The exchange arm of a tool changer is held on its plain Ø60 shaft by taper locking rings. Something has to press these rings tight from below, and that is your part.

The arm's beam is 40 mm thick. Its bore is Ø68 from the underside, and the rings lie in it with their lower end 10 mm inside. The shaft runs on downward past the beam. With the rings tight, 4 mm of draw must remain between your part and the beam.

Two round covers, Ø59, stand on the underside, on opposite sides of the shaft, each centred 70 mm from its axis. They stay in place when the arm is removed.

The joint carries 140 N·m, reversing with every tool change, and the arm is levelled on it. 300 a year.

The part is a flange with a short tube that pushes on the rings. It stays highly stressed for good, so I turn it from tempered 42CrMo4 bar.

The tube is 14 mm long: 10 mm to reach the rings plus the 4 mm of draw. It is Ø67.9 outside, to enter the beam's bore, and Ø60.5 inside, to pass the shaft.

The flange is 14 mm thick and Ø132, but two flats bring it down to 80 mm across. The covers come within 40.5 mm of the axis, so each flat clears its cover by 0.5 mm and the cap comes off without touching them.

Six M8 screws on a 49 mm radius pull it up, three at each long end, since the flats leave no room elsewhere. Their heads are sunk 9 mm, with 5 mm of steel beneath. Six screws also let a fitter draw the rings evenly while levelling the arm.

The part in build123d (millimetres):

```python
"""Clamp cap, in its place on the arm: z = 0 is the beam's top face, its underside lies at z = -40, and the two covers stand at 60 and 240 degrees."""

from functools import cache
from math import cos, radians, sin
from build123d import *

UP = (0, 0, 1)
DOWN = (0, 0, -1)
RIGHT = (1, 0, 0)
BACK = (0, 1, 0)
ORIGIN, CUT = (0, 0, 0), Mode.SUBTRACT


def polar(r, angle, centre=(0, 0)):
    return centre[0] + r * cos(radians(angle)), centre[1] + r * sin(radians(angle))


CLEARANCE = {3: 3.4, 4: 4.5, 5: 5.5, 6: 6.6, 8: 9, 10: 11, 12: 13.5, 16: 17.5}
CAP_HEAD = {3: (5.5, 2.5), 4: (7, 3), 5: (8.5, 4), 6: (10, 5), 8: (13, 6), 10: (16, 8), 12: (18, 10), 16: (24, 14)}  # head, key
M8_SUNK = 9  # depth of the counterbore for an M8 head
SHAFT_D = 60
BEAM_THICK = 40
CLAMP_DRAW = 4  # left between the cap and the beam with the taper rings tight
CLAMP_CAP_D, CLAMP_CAP_Z, TAPER_RING, TAPER_RING_Z = 132, (-58, -BEAM_THICK - CLAMP_DRAW), (60, 68, 12), -6
CLAMP_CAP_SCREWS = [polar(49, a) for a in (0, -30, -60, 180, 150, 120)]


def facing(at, way):
    """A place whose z axis points this way."""
    return Plane(at, x_dir=RIGHT if abs(way[0]) < 1e-6 else BACK if abs(way[1]) < 1e-6 else UP, z_dir=way).location


def facings(points, way):
    """Places at these points; way is one for all, or a list with one for each."""
    return Locations(*map(facing, points, way if isinstance(way, list) else [way] * len(points)))


def on_z(z, points, centre=(0, 0)):
    return [(centre[0] + x, centre[1] + y, z) for x, y in points]


def outline(*points, mode=Mode.ADD):
    turning = sum(a[0] * b[1] - b[0] * a[1] for a, b in zip(points, points[1:] + points[:1]))
    Polygon(*(points if turning > 0 else points[::-1]), align=None, mode=mode)


def bosses(points, way, d, length, mode=Mode.ADD):
    with facings(points, way):
        Cylinder(d / 2, length, align=(Align.CENTER, Align.CENTER, Align.MIN), mode=mode)


def holes(points, way, d, depth):
    bosses(points, way, d, depth, CUT)


def turned(profile, points=(ORIGIN,), way=UP, mode=Mode.ADD):
    """Revolves (radius, height) corners, with an edge radius as third number, about an axis at each point."""
    with BuildPart(mode=Mode.PRIVATE) as round_body:
        with BuildSketch(Plane.XZ) as section:
            outline(*[p[:2] for p in profile])
            for r, z, radius in (p for p in profile if len(p) == 3):
                fillet(section.vertices().sort_by_distance((r, z, 0))[0], radius)
        revolve(axis=Axis.Z)
    with facings(points, way):
        add(round_body.part, mode=mode)


def steps(start, *lengths, bore=0, lead=0, edge=0):
    """The profile of a stepped round: (diameter, end) after (diameter, end), with a lead-in at both ends and a chamfer on each shoulder's edge."""
    profile = []
    for d, end in lengths:
        profile += [(d / 2, profile[-1][1] if profile else start), (d / 2, end)]
    (r0, z0), (r1, z1) = profile[0], profile[-1]
    for k in range(len(profile) - 3, 0, -2):
        (before, z), (after, _) = profile[k:k + 2]
        if edge and after - before >= 2 * edge:
            profile[k + 1:k + 2] = [(after - edge, z), (after, z + edge)]
        elif edge and before - after >= 2 * edge:
            profile[k:k + 1] = [(before, z - edge), (before - edge, z)]
    if lead:
        profile = [(r0 - lead, z0), (r0, z0 + lead), *profile[1:-1], (r1, z1 - lead), (r1 - lead, z1)]
    return [(bore / 2, z0), *profile, (bore / 2, z1)]


def counterbored(points, way, d, depth, sunk):
    turned(steps(0, (CAP_HEAD[d][0] + 1, sunk), (CLEARANCE[d], depth)), points, way, CUT)


@cache
def make_clamp_cap():
    with BuildPart() as cap:
        with BuildSketch(Plane.XY.offset(CLAMP_CAP_Z[0])):
            Circle(CLAMP_CAP_D / 2)
            Rectangle(2 * CLAMP_CAP_D, 80, rotation=-30, mode=Mode.INTERSECT)
        extrude(amount=CLAMP_CAP_Z[1] - CLAMP_CAP_Z[0])
        turned(steps(CLAMP_CAP_Z[1], (TAPER_RING[1] - 0.1, TAPER_RING_Z - 2 * TAPER_RING[2])))
        holes([ORIGIN], DOWN, SHAFT_D + 0.5, -CLAMP_CAP_Z[0])
        counterbored(on_z(CLAMP_CAP_Z[0], CLAMP_CAP_SCREWS), UP, 8, CLAMP_CAP_Z[1] - CLAMP_CAP_Z[0], M8_SUNK)
    return cap.part


result = make_clamp_cap()
```
